- Carries a left forearm on the output of an elbow joint; turns 0 to 140° forward from hanging.
- Datum: elbow axis (x) at the joint housing's face, x = 0; y back, z up. The housing, 25 across, fills the side x < 0.
- Joint output, toward +x: a 16 mm bearing stands out 1.5 (only its inner ring, 8 to 10.2 mm, turns; the shield round that, out to 13.8 mm, is sunk 0.3); an 8 mm shaft ends at 2.4, with two M2 threads 4.4 apart along y; a fixed 2 mm stop pin, 9.7 behind the axis, ends at 2.3.
- Forearm clamp: tube axis at y = 22.5, front flat at y = 12, from z = -26 to -15. M2 threads at x ±3.5, z -20.5; 2 mm pin holes at x ±3.5, z -16.9.
- A lead enters the tube's top from the side x < 0.
- The piece above starts at z = 12.
- Load: 5 N m, also on the stop.
- 200 a year.

The head steps from the elbow axis back to a tube 22.5 mm behind it. It is milled from 6061-T6, mostly as a 10 mm plate at x = 0.5 to 10.5, with a boss 23 mm across that turns just under the piece above.

In the boss, a land touches only the bearing's inner ring, and an 8 mm bore centres the shaft. Two M2 screws sit in a 10 mm well. An arc groove, 2.5 mm wide and deep, meets the stop pin at 0 and 140°, so the stop acts on this piece and not on the shaft's screws.

A wall 21 x 11 mm and 7 mm thick seats the clamp, with two screws and two pins. Just above it the section is 10 x 7 mm: 5 N m gives 5000 / 82 = 61 MPa, low for this alloy. A web runs back over the clamp, but covers only half of the tube. The other half stays open for the lead.

CAD program (build123d, mm):

```python
"""Forearm head left."""

import math
from build123d import *

FOREARM_OFFSET = 22.5  # the forearm tube lies behind its roll axis, so that the elbow can fold
TRIGGER_Y, TRIGGER_Z = 50, -69  # from the wrist
RANGES = {"J1": (-80, 200), "J2": (-10, 190), "J3": (-90, 90), "J4": (0, 140), "J5": (-90, 90), "J6": (-45, 45), "J7": (-90, 90), "trigger": (0, 35)}
CLEAR = {2: 2.2, 3: 3.4, 4: 4.5}
COUNTERBORE = {2: 4.2, 3: 6.2, 4: 8}
LEAD_IN = 0.3
DOWEL_D = 2
DOWEL_DEPTH = 3.2
MODULE_D, MODULE_FLATS = 25, 23
FLAT_HOLE_Z, FLAT_HOLE_PITCH = 5, 7
FLAT_GRIP = 5
DOWEL_ROW = 3.6  # from the two screws in a flat to the two pins beside them
BEARING_BORE = 8
GAP = 0.5  # between the housing and the piece that it carries
LAND_D, LAND_DEPTH, RELIEF_D, RELIEF_DEPTH = 11.2, 1, 17.2, 1.3  # the lower bearing stands out into that piece, whose land bears on the inner ring
ROTOR_STUB = 0.9
ROTOR_SPOTS, ROTOR_WELL_D = [(-2.2, 0), (2.2, 0)], 10
ROTOR_GRIP = 4
PIN_D = 2
PIN_R = 9.7
GROOVE_W, GROOVE_DEPTH = 2.5, 2.5  # stop groove; its floor clears the longest pin of ISO 8734
PILOT_ROOM = 0.4  # under the rotor's end, so that the screws clamp the inner rings even at the narrowest width of ISO 492
PILOT_DEPTH, PILOT_LEAD_IN = LAND_DEPTH + ROTOR_STUB + PILOT_ROOM, 0.2
BOSS_D = 23
CLAMP_FLATS = 21
CLAMP_H = 11
J1_FACE, J2_FACE = 22, 8
J3_FACE, J4_FACE = 18.5, 0
HEAD_WEB, HEAD_WEB_R, HEAD_WALL_T, HEAD_CLAMP_Z = (26, 3), 12, 7, -26
J5_FACE, J6_FACE, J7_FACE = 33, 21.5, 20.5
TRIGGER_FACE = 2.5
TRIGGER_OVERRUN = 3  # degrees by which the trigger's stop groove outruns its range
UP, DOWN, LEFT, RIGHT, FRONT, BACK = (0, 0, 1), (0, 0, -1), (-1, 0, 0), (1, 0, 0), (0, -1, 0), (0, 1, 0)
ON_BASE = (Align.CENTER, Align.CENTER, Align.MIN)


def facing(origin, way, x_dir=None):
    """A place whose z axis points that way."""
    return Plane(origin, x_dir=x_dir or (UP if way in (LEFT, RIGHT) else RIGHT), z_dir=way).location


def z_of(place):
    return Plane(place).z_dir


def pattern(place, spots):
    return [place * Pos(x, y) for x, y in spots]


def module_place(joint, side=1):
    """Where a joint's module lies, from the centre of its shoulder, elbow or wrist. Its x axis points to the stop pin."""
    origin, way, pin = {
        "J1": ((-J1_FACE, 0, 0), LEFT, UP),
        "J2": ((0, J2_FACE, 0), BACK, (0, 0, -side)),
        "J3": ((0, 0, J3_FACE), UP, LEFT),
        "J4": ((J4_FACE, 0, 0), RIGHT, BACK),
        "J5": ((0, 0, J5_FACE), UP, RIGHT),
        "J6": ((-J6_FACE, 0, 0), LEFT, BACK),
        "J7": ((0, J7_FACE, 0), FRONT, UP),
        "trigger": ((TRIGGER_FACE, TRIGGER_Y, TRIGGER_Z), LEFT, DOWN),
    }[joint]
    return facing(*[(side * x, y, z) for x, y, z in (origin, way, pin)])


def joint_axis(joint, side=1):
    return {"J2": (0, -side, 0), "J3": (0, 0, side), "J5": (0, 0, side), "J7": (0, -side, 0)}.get(joint, LEFT)


def output_face(joint):
    """The face of the driven piece that looks at its module."""
    return module_place(joint) * Pos(0, 0, -GAP)


def groove_arc(joint):
    """Start and size of the stop groove's centre line, so that the pin meets its ends at the ends of the range; the pulled trigger seats first."""
    sense = z_of(module_place(joint)).dot(Vector(joint_axis(joint)))
    first, last = RANGES[joint]
    low, high = sorted(-sense * angle for angle in (first - TRIGGER_OVERRUN if joint == "trigger" else first, last))
    play = math.degrees((GROOVE_W - PIN_D) / 2 / PIN_R)
    return low + play, high - low - 2 * play


def rotor_screws(module):
    return pattern(module * Pos(0, 0, -GAP - ROTOR_GRIP) * Rot(180, 0, 0), ROTOR_SPOTS)


def flat_screws(unit, way, grip=FLAT_GRIP, z=FLAT_HOLE_Z, flats=MODULE_FLATS):
    """The two screws that go into the flat of a housing which faces that way."""
    middle = unit.position + z_of(unit) * z + Vector(way) * (flats / 2 + grip)
    return pattern(facing(middle, way, z_of(unit)), [(0, -FLAT_HOLE_PITCH / 2), (0, FLAT_HOLE_PITCH / 2)])


def clamp_flat(clamp, way, grip=FLAT_GRIP, row=0):
    """The same for a clamp: its screws, or the row of its pins."""
    return flat_screws(clamp, way, grip, CLAMP_H / 2 + row, CLAMP_FLATS)


def shifted(places, z):
    return [place * Pos(0, 0, z) for place in places]


def flipped(places):
    return [place * Rot(180, 0, 0) for place in places]


HEAD_CLAMP = Pos(0, FOREARM_OFFSET, HEAD_CLAMP_Z)
HEAD_SCREWS, HEAD_DOWELS = clamp_flat(HEAD_CLAMP, FRONT), clamp_flat(HEAD_CLAMP, FRONT, 0, DOWEL_ROW)


def holes(places, d, depth, above=0):
    """Round holes that go depth into each place's -z, and clear what lies up to above over it."""
    with Locations(*shifted(places, -depth)):
        Cylinder(d / 2, depth + above, align=ON_BASE, mode=Mode.SUBTRACT)


def lead_in(places, d, size=LEAD_IN):
    with Locations(*shifted(places, -size)):
        Cone(d / 2, d / 2 + size, size, align=ON_BASE, mode=Mode.SUBTRACT)


def counterbored(screws, size, grip, deep, clear=None):
    holes(screws, clear or CLEAR[size], grip)
    holes(screws, COUNTERBORE[size], 0, deep)


def dowel_holes(places):
    holes(places, DOWEL_D, DOWEL_DEPTH)


def tangent_point(radius, x, y):
    """Where the upper tangent from (x, y) touches a circle about the origin."""
    angle = math.atan2(y, x) + math.acos(radius / math.hypot(x, y))
    return radius * math.cos(angle), radius * math.sin(angle)


def corners(sketch, *points):
    return [sketch.vertices().sort_by_distance((x, y, 0))[0] for x, y in points]


def stop_groove(joint):
    face = output_face(joint)
    with BuildSketch() as groove:
        with BuildLine(mode=Mode.PRIVATE):
            arc = CenterArc((0, 0), PIN_R, *groove_arc(joint))
        SlotArc(arc, GROOVE_W)
    extrude(face * groove.sketch, -GROOVE_DEPTH, dir=z_of(face), mode=Mode.SUBTRACT)


def output_seat(joint, well):
    """What every driven link has: a land for the lower inner ring, the rotor's pilot, two screws at the bottom of a well, and the stop groove."""
    face = output_face(joint)
    holes([face], RELIEF_D, LAND_DEPTH)
    with BuildSketch() as relief:
        Circle(RELIEF_D / 2)
        Circle(LAND_D / 2, mode=Mode.SUBTRACT)
    extrude(face * relief.sketch, -RELIEF_DEPTH, mode=Mode.SUBTRACT)
    holes([face], BEARING_BORE, PILOT_DEPTH)
    lead_in([face * Pos(0, 0, -LAND_DEPTH)], BEARING_BORE, PILOT_LEAD_IN)
    holes(rotor_screws(module_place(joint)), CLEAR[2], ROTOR_GRIP)
    holes([face * Pos(0, 0, -ROTOR_GRIP)], ROTOR_WELL_D, well)
    stop_groove(joint)


def make_forearm_head_right():
    half, r, clamp_top = CLAMP_FLATS / 2, BOSS_D / 2, HEAD_CLAMP_Z + CLAMP_H
    seat = FOREARM_OFFSET - half
    front, under = seat - HEAD_WALL_T, clamp_top + 2
    with BuildPart() as head:
        with BuildSketch(Plane.YZ.offset(-half)) as side:
            Circle(r)
            Polygon(tangent_point(r, *HEAD_WEB), (0, 0), (front, 0), (front, HEAD_CLAMP_Z), (seat, HEAD_CLAMP_Z), (seat, under), (HEAD_WEB[0], under), HEAD_WEB, align=None)
            fillet(corners(side, HEAD_WEB), HEAD_WEB_R)
            fillet(corners(side, (front, -r), (seat, under)), 2)
        extrude(amount=half + J4_FACE - GAP)
        with Locations((-half, front, HEAD_CLAMP_Z)):
            Box(CLAMP_FLATS, HEAD_WALL_T, CLAMP_H, align=Align.MIN)
        output_seat("J4", MODULE_D)
        counterbored(HEAD_SCREWS, 2, FLAT_GRIP, HEAD_WALL_T)
        dowel_holes(flipped(HEAD_DOWELS))
    return head.part


part = make_forearm_head_right()

with BuildPart() as mirrored:
    mirror(part, Plane.YZ)

result = mirrored.part
```
